Lower vacuum block of a tabletop evaporator, 20 a year. Zero: chamber axis at the underside; x right, y rear, z up, mm.

- Top, z=125: 240-square upper block, O-ring 200x3, 8 mm pins at (-100,-95) and (95,100), latches at x=±96 front and rear.
- Underside: plate with its own O-ring, 200x3, eight M5 at (±84,±114), (±114,±84); M6 legs at x=114/-234, y=±114.
- Source: radius 91.

Side openings, z=62.5:
- Three fittings, spigots 48.2x0.85, six M6 on 58.7: front x=-35; right y=-35 and rear x=35, with 34 mm shields seated 8 deep.
- ISO-K63 pump: x=-240, y=-60, four M8.
- Butterfly valve: vertical stem at (-200,-60), 12 mm bush, 20 mm bonnet; rim, a ball of radius 32.8, clears its seat by 0.5.
- KF16 roughing port: rear, x=-150.2, chamber side of valve.

Rear wall: earth M5 (x=-135,z=25), lead clamp M6 (x=-55,z=22).

1 bar outside; whole machine 45 kg.

Pump, valve and source all hang on this block, so I mill it from one piece of 6061-T6 plate. About 6.5 dm³ of metal remains: 17.5 kg, against 51 kg in steel, which is more than the whole machine's 45 kg.

- **Bore:** 190 mm. The source needs 182, and the bevelled edge still leaves a 4.2 mm land inside the 200 mm O-ring.
- **Seam:** the groove, 3.9 x 2.35 mm, opens upward, so the ring lies in it. It squeezes the 3 mm cord by 22 %. The underside stays flat for the plate's ring.
- **Length:** the pump's face is 40 mm from the stem, so the open disc's 32.8 mm ball stays 7.2 mm inside it.
- **Valve seat:** a cone from 70 down to 60 mm, touching a ball of 33.3 mm radius round the stem's axis. That gives the 0.5 mm. Beyond the throat the duct widens to 72 mm for pumping speed.
- **Ports:** flat recesses, 48.3 x 0.85 mm. In two of them a 28 mm throat stops the shields.
- **Latches:** their bases are screwed to the eight M3 holes at z=115, front and rear. The keepers sit on the upper block, so this one has no holes for them: eight more at z=13.7 would hold nothing, and cost 160 needless tapped holes a year.

The part in build123d (millimetres):

```python
"""Lower chamber."""

import math
from functools import cache
from build123d import *

PITCH = {2: 0.4, 3: 0.5, 4: 0.7, 5: 0.8, 6: 1, 8: 1.25}
CORE = {2: 1.6, 3: 2.5, 4: 3.3, 5: 4.2, 6: 5, 8: 6.8}
M3_TAP, TAP_RUN_OUT = 8, 3  # a blind M3's depth; pitches drilled beyond a thread
REAM_SHORT, PIN_PRESS, EDGE = 0.6, 0.02, 0.3  # what a reamer leaves above the floor; a pin's grip; a broken edge
CF_BORE = 35
CF_PCD = 58.7
CF_BOLTS = 6
CF_TAP = 13
CF_RECESS = 48.3
PORT_FLOOR = 0.85  # the fittings' flat spigots seat at this depth
KF = {16: (30, 17.2, 17, 18, 23), 25: (40, 26.2, 26, 28, 31)}
KF_DEPTH = 2.5
RING_WEB = 3.9
ISO_RECESS = 70
ISO_PCD = 110
ISO_TAP = 15
CLAWS = 4
LEG_INSET = 6
LEG_TAP = 12
SIDE = 240
LOWER_L = 360
LOWER_H = 125
CORNER = 2.5
HALF = SIDE / 2
END_X = HALF - LOWER_L
LOWER_BORE = 190
LEAD_IN = 0.8
SEAM_RING, SEAM_GROOVE = (200, 3), (3.9, 2.35)  # bore and cord; width and depth
DOWEL_D = 8
DOWEL_L = 20
DOWELS = [(-100, -95), (95, 100)]  # they fit one way round only
FRONT, RIGHT, REAR, LEFT = -90, 0, 90, 180
PORT_OFFSET = -35
PORT_H = LOWER_H / 2
PLATE_TAP, EARTH_TAP = 10, 11
PLATE_SCREW_ALONG = 84
PLATE_SCREW_OUT = 114
VALVE_X, DUCT_Y = -200, -60
THROAT_D, DUCT_END_X, SEAT_R, SEAT_ANGLE, SEAT_BLEND = 60, -60, 33.3, 18, 6  # the cone touches a ball of SEAT_R
DUCT_D, THROAT_END = 72, 20  # so far beyond the stem the seat's throat opens out into the duct
STEM_END_PLAY = 0.2
STEM_COLLAR_T = 2
SPIGOT_D = 20
SPIGOT_L = 22
BONNET_PCD = 28
STEM_THROAT, COLLAR_ROOM = 13, 0.5  # below the collar the bonnet's bore narrows, and stays clear of the seal's track
BUSH_L = 8
PIVOT_BUSH_D = 12
PIVOT_DROP = 35.5
DECK_H = LOWER_H - PORT_H
COLLAR_DEPTH = SPIGOT_L + STEM_END_PLAY
BONNET_WELL = COLLAR_DEPTH + STEM_COLLAR_T + COLLAR_ROOM
PUMP_PORT_AT = 128
HOSE_BORE = 16
ELBOW_A, PIPE_L = 40, 50  # axis to face of valves and tee
KF_PORT_PCD, KF_PORT_BOLTS, KF_PORT_TAP = 38.1, 6, 12  # KF16 port in a flat wall
ROUGH_X = END_X - PUMP_PORT_AT + 4 * ELBOW_A + PIPE_L + 2 * RING_WEB
SHIELD_SEAT = 8
SHIELD_THROAT = 28
CLEAT_TAP = 15
LATCH_X = 96
LATCH_SCREW_H = -10
KEEPER_PITCH = 15  # the latch bases' screws share it; the keepers sit on the upper block
DOWN = (Align.CENTER, Align.CENTER, Align.MAX)
ALONG_X = Rot(0, 90, 0)
FLIP = Rot(180, 0, 0)


def wall(side, offset, height, reach=HALF):
    """A place on a side wall: z points out of it, y up."""
    return Rot(0, 0, side) * Plane((reach, offset, height), x_dir=(0, 1, 0), z_dir=(1, 0, 0)).location


def circle_of(diameter, count, start=0):
    return [Rot(0, 0, start + k * 360 / count) * Pos(diameter / 2, 0, 0) for k in range(count)]


VENT_PORT = wall(FRONT, PORT_OFFSET, PORT_H)
POWER_PORTS = [wall(side, PORT_OFFSET, PORT_H) for side in (RIGHT, REAR)]
PUMP_PORT = wall(LEFT, -DUCT_Y, PORT_H, -END_X)
ROUGH_PORT = wall(REAR, -ROUGH_X, PORT_H)
EARTH_POINT, CLEAT_POINT = wall(REAR, 135, 25), wall(REAR, 55, 22)
LATCHES = [wall(side, x, 0) for side in (FRONT, REAR) for x in (-LATCH_X, LATCH_X)]
LATCH_HOLES = [Pos(x, LATCH_SCREW_H, 0) for x in (-KEEPER_PITCH / 2, KEEPER_PITCH / 2)]
LEGS = [Pos(x, y, 0) for x in (HALF - LEG_INSET, END_X + LEG_INSET) for y in (LEG_INSET - HALF, HALF - LEG_INSET)]
PLATE_SCREWS = [Rot(0, 0, side) * Pos(PLATE_SCREW_OUT, y, 0) for side in (FRONT, RIGHT, REAR, LEFT) for y in (-PLATE_SCREW_ALONG, PLATE_SCREW_ALONG)]
CF_HOLES = circle_of(CF_PCD, CF_BOLTS)
CLAW_HOLES = circle_of(ISO_PCD, CLAWS, 45)
KF_PORT_HOLES = circle_of(KF_PORT_PCD, KF_PORT_BOLTS)
BONNET_HOLES = circle_of(BONNET_PCD, 3)


def section(*corners):
    """Half section of a round piece, from its corners as (diameter, z)."""
    with BuildSketch(Plane.XZ) as half:
        with BuildLine():
            Polyline(*[(d / 2, z) for d, z in corners], close=True)
        make_face()
    return half.sketch


def rims(piece, diameter):
    """The round edges of that diameter, from the lowest up."""
    return piece.edges().filter_by(GeomType.CIRCLE).filter_by(lambda e: abs(2 * e.radius - diameter) < 0.001).sort_by(Axis.Z)


@cache
def tapped(d, depth):
    """A blind tapped hole down from z = 0."""
    floor = -depth - TAP_RUN_OUT * PITCH[d]
    with BuildPart() as hole:
        revolve(section((0, 0), (d, 0), (d, -depth), (CORE[d], -depth), (CORE[d], floor), (0, floor - 0.3 * CORE[d])), Axis.Z)
    return hole.part


def pilot(d):
    """The drill that goes before a reamer."""
    return round(d - 0.2, 1)


@cache
def reamed(d, depth):
    """A blind reamed hole with a flat floor, down from z = 0."""
    with BuildPart() as hole:
        revolve(section((0, 0), (d + 2 * EDGE, 0), (d, -EDGE), (d, REAM_SHORT - depth), (pilot(d), REAM_SHORT - depth), (pilot(d), -depth), (0, -depth)), Axis.Z)
    return hole.part


@cache
def face_groove(ring, groove):
    """An O-ring's groove, down from z = 0. The ring lies against its inner wall, on the side of the vacuum."""
    bore, (width, depth) = ring[0], groove
    with BuildPart() as room:
        revolve(section((bore, 0), (bore + 2 * width, 0), (bore + 2 * width, -depth), (bore, -depth)), Axis.Z)
    return room.part


def port_face():
    """The recess and the tapped holes of a wall port, down from z = 0."""
    with BuildPart() as room:
        Cylinder(CF_RECESS / 2, PORT_FLOOR, align=DOWN)
        with Locations(*CF_HOLES):
            add(tapped(6, CF_TAP))
    return room.part


def valve_seat(d):
    """How far beyond the stem the seat's cone has that diameter."""
    lean = math.radians(SEAT_ANGLE)
    return (SEAT_R - d / 2 * math.cos(lean)) / math.sin(lean)


seat = [(d, valve_seat(d)) for d in (ISO_RECESS, THROAT_D)]
back_bore = [(THROAT_D, THROAT_END), (DUCT_D, THROAT_END), (DUCT_D, DUCT_END_X - VALVE_X)]
with BuildPart() as duct:
    revolve(section((0, END_X - VALVE_X), (ISO_RECESS, END_X - VALVE_X), *seat, *back_bore, (0, DUCT_END_X - VALVE_X)), Axis.Z)
    fillet(rims(duct, ISO_RECESS)[-1], SEAT_BLEND)
with BuildPart() as block:
    with BuildSketch():
        with Locations(((HALF + END_X) / 2, 0)):
            Rectangle(LOWER_L, SIDE)
        chamfer(vertices(), CORNER)
        Circle(LOWER_BORE / 2, mode=Mode.SUBTRACT)
    extrude(amount=LOWER_H)
    chamfer(rims(block, LOWER_BORE), LEAD_IN)
    with Locations((0, 0, LOWER_H)):
        add(face_groove(SEAM_RING, SEAM_GROOVE), mode=Mode.SUBTRACT)
    # Three wall ports
    with Locations(VENT_PORT):
        Cylinder(CF_BORE / 2, HALF / 2, align=DOWN, mode=Mode.SUBTRACT)
    with Locations(*POWER_PORTS):
        CounterBoreHole(SHIELD_THROAT / 2, CF_BORE / 2, SHIELD_SEAT, HALF / 2)
    with Locations(VENT_PORT, *POWER_PORTS):
        add(port_face(), mode=Mode.SUBTRACT)
    # Pump duct with the valve's seat; its mouth is an ISO63 face
    with Locations(Pos(VALVE_X, DUCT_Y, PORT_H) * ALONG_X):
        add(duct.part, mode=Mode.SUBTRACT)
    with Locations(PUMP_PORT), Locations(*CLAW_HOLES):
        add(tapped(8, ISO_TAP), mode=Mode.SUBTRACT)
    with Locations(ROUGH_PORT):  # KF16 port, into the duct on the chamber's side of the valve
        CounterBoreHole(HOSE_BORE / 2, KF[16][1] / 2, KF_DEPTH, HALF - DUCT_Y)
        with Locations(*KF_PORT_HOLES):
            add(tapped(5, KF_PORT_TAP), mode=Mode.SUBTRACT)
    with Locations((VALVE_X, DUCT_Y, LOWER_H)):
        CounterSinkHole(SPIGOT_D / 2, SPIGOT_D / 2 + LEAD_IN, BONNET_WELL, 90)
        Hole(STEM_THROAT / 2, DECK_H)
        add(reamed(PIVOT_BUSH_D, DECK_H + PIVOT_DROP + BUSH_L), mode=Mode.SUBTRACT)
        with Locations(*BONNET_HOLES):
            add(tapped(3, M3_TAP), mode=Mode.SUBTRACT)
    with Locations((0, 0, LOWER_H)), Locations(*DOWELS):
        add(reamed(DOWEL_D - PIN_PRESS, DOWEL_L / 2), mode=Mode.SUBTRACT)
    with Locations(*LEGS), Locations(FLIP):
        add(tapped(6, LEG_TAP), mode=Mode.SUBTRACT)
    with Locations(*PLATE_SCREWS), Locations(FLIP):
        add(tapped(5, PLATE_TAP), mode=Mode.SUBTRACT)
    with Locations((0, 0, LOWER_H)), Locations(*LATCHES), Locations(*LATCH_HOLES):
        add(tapped(3, M3_TAP), mode=Mode.SUBTRACT)
    with Locations(EARTH_POINT):
        add(tapped(5, EARTH_TAP), mode=Mode.SUBTRACT)
    with Locations(CLEAT_POINT):
        add(tapped(6, CLEAT_TAP), mode=Mode.SUBTRACT)

result = block.part
```
